- Holds two cameras side by side so that a garden robot can judge distance.
- Datum: midway between the lenses, on the plane where the camera bodies bear from behind; forward positive.
- Cameras: 14 mm barrels pointing forward, 60 mm apart, with 17 x 17 x 4 mm bodies behind the plane. They weigh 7 g each and are glued in.
- Calibrated once at 25 °C. The spacing may then change by 0.1 mm at most between 0 and 60 °C.
- In front, two plastic bosses end at +3, at ±13 mm across. Behind, a circuit board with holes at the same places needs its face at -6. Two 2.9 x 19 mm screws hold everything.
- It goes in through an opening 98 x 26.5 mm, whose top edge is 12 mm above the lens line.
- 50,000 a year.

The spacing limit settles the material. Over 60 mm and 35 K, ASA would grow by about 0.2 mm; aluminium grows by 0.05 mm. Die casting gives plate, posts and holes in one piece at this volume.

The plate is 84 × 21 × 3 mm, so it passes the opening and leaves 5 mm of metal outside each lens hole. Those holes are 14 mm with 0.09 mm of play at the back face, widening to 0.19 mm at the front for draft. The barrels locate in them, and the flat back face squares the camera bodies.

Two 7 mm posts stand 6 mm out behind, at ±13 mm. They clear the camera bodies, which begin at 21.5 mm, and carry the board. Their 3.3 mm holes run right through, so each long screw clamps board, bar and front boss together and the bar needs no thread. The casting parts at the back face.

The part in CadQuery (millimetres):

```python
"""Stereo bar. Holds both cameras at their distance; z forward from its back face."""

import math
import cadquery as cq

SMALL_CLEAR = 3.3
LENS_Y = 30
LENS_D = 14
BAR_X = 79
BAR_T = 3
STEREO_X = 70
BAR_SCREW_Y = 13


def slope(degrees):
    return math.tan(math.radians(degrees))


def outline(length, width, r, grow=0):
    """The rounded rectangle, set outward by grow."""
    return cq.Sketch().rect(length + 2 * grow, width + 2 * grow).vertices().fillet(r + grow)


def post(x, d, tip, root, draft):
    """A boss, or a cored hole, that is d across at its tip."""
    return (
        cq.Workplane("XZ", origin=(x, 0, 0))
        .polyline([(0, tip), (d / 2, tip), (d / 2 + slope(draft) * abs(root - tip), root), (0, root)])
        .close()
        .revolve(360, (0, 0, 0), (0, 1, 0))
    )


bar = cq.Workplane("XY").placeSketch(
    outline(2 * LENS_Y + 24, 21, 4),
    outline(2 * LENS_Y + 24, 21, 4, -slope(2) * BAR_T).moved(cq.Location(cq.Vector(0, 0, BAR_T))),
).loft(ruled=True)

for s in (1, -1):
    bar = bar.union(post(s * BAR_SCREW_Y, 7, STEREO_X - BAR_X + BAR_T, 1, draft=2))

for s in (1, -1):
    bar = bar.cut(post(s * LENS_Y, LENS_D + 0.05, -1, BAR_T + 1, draft=1))
    bar = bar.cut(post(s * BAR_SCREW_Y, SMALL_CLEAR, -7, BAR_T + 1, draft=1))

result = bar
```
